- Job: carry the idler that tensions a drive chain in a robot's side bay. 50 a year.
- Datum: tub floor, outer face of the bay's inner wall, and the idler's vertical centreline.
- The idler's foot seats 19.7 mm out from the wall. The chain's plane lies 12.65 mm further out.
- The idler's axis must adjust from 57 to 101 mm above the floor.
- Its M10 bolt has a 10.5 mm square neck that must not turn, and a head 21 mm across and 5 mm high on the wall side. The head enters through an opening in the wall.
- The wall, 4 mm thick, has two upright slots, 4.4 x 30.4 mm, centred 24 mm either side and 37 mm up. Wall and floor are weldable aluminium.
- Chain pull is 1,600 N at most, wrapped round the idler by 30 to 47°. The push is mainly upward.
- The bay is 52 mm wide and greasy.

At 47° of wrap the idler is pushed with 2 × 1,600 × sin 23.5° = 1,280 N. On a bolt straight from the wall, that force would act 32 mm out. A seat close to the chain cuts the overhang to under 13 mm.

I fold a channel from 4 mm aluminium 5052-H32, 52 mm wide and 128 mm high. Welded to the wall along both legs and to the floor at its foot, it closes to a box, which resists the idler's twist. Two tabs, 30 mm long, set its place before welding.

The slot in its face is 11 mm wide, so the bolt's square neck slides but cannot turn. At 55 mm long it gives the full 44 mm of travel. Inside, the channel is 15.7 mm deep and 44 mm wide, enough for the bolt's head.

The part in CadQuery (millimetres):

```python
"""Idler bracket. z = 0 is the underside of the tub floor, 3 mm below the face on which the bracket stands, so heights here are 3 mm more than those above the floor."""

import cadquery as cq

TUB_T = 3
WALL_T = 4
TAB_L = 30
IDLER_TRAVEL = (60, 104)
IDLER_SLOT = 11
BRACKET_W = 52
BRACKET_H = 128
BRACKET_TAB_Z = 40
BRACE_R = 5
INNER_BEARING = (17, 40, 12)
INNER_BEARING_X = 158
INNER_SPACER_L = 10
SPROCKET_L = 25
SPROCKET_X = INNER_BEARING_X + INNER_BEARING[2] + INNER_SPACER_L
TOOTH_W = 5.3
LONG_X, SHORT_X = SPROCKET_X + TOOTH_W / 2, SPROCKET_X + SPROCKET_L - TOOTH_W / 2  # the chains' planes
BRACKET_OUT = SHORT_X - LONG_X


def bend_block(length, width, radius):
    """Upright block from x = 0, rounded at its far corners."""
    return (
        cq.Workplane("XY", origin=(0, 0, TUB_T))
        .box(length, width, BRACKET_H, centered=(False, True, False))
        .edges("|Z and >X")
        .fillet(radius)
    )


bracket = bend_block(BRACKET_OUT, BRACKET_W, BRACE_R + WALL_T).cut(
    bend_block(BRACKET_OUT - WALL_T, BRACKET_W - 2 * WALL_T, BRACE_R)
)

tabs = (
    cq.Workplane("YZ", origin=(-WALL_T, 0, 0))
    .pushPoints([(y * (BRACKET_W - WALL_T) / 2, BRACKET_TAB_Z) for y in (-1, 1)])
    .rect(WALL_T, TAB_L)
    .extrude(WALL_T)
)

idler_slot = (
    cq.Workplane("YZ", origin=(BRACKET_OUT - WALL_T, 0, sum(IDLER_TRAVEL) / 2))
    .rect(IDLER_SLOT, IDLER_TRAVEL[1] - IDLER_TRAVEL[0] + IDLER_SLOT)
    .extrude(WALL_T)
    .edges("|X")
    .fillet(1)
)

result = bracket.union(tabs).cut(idler_slot)
```
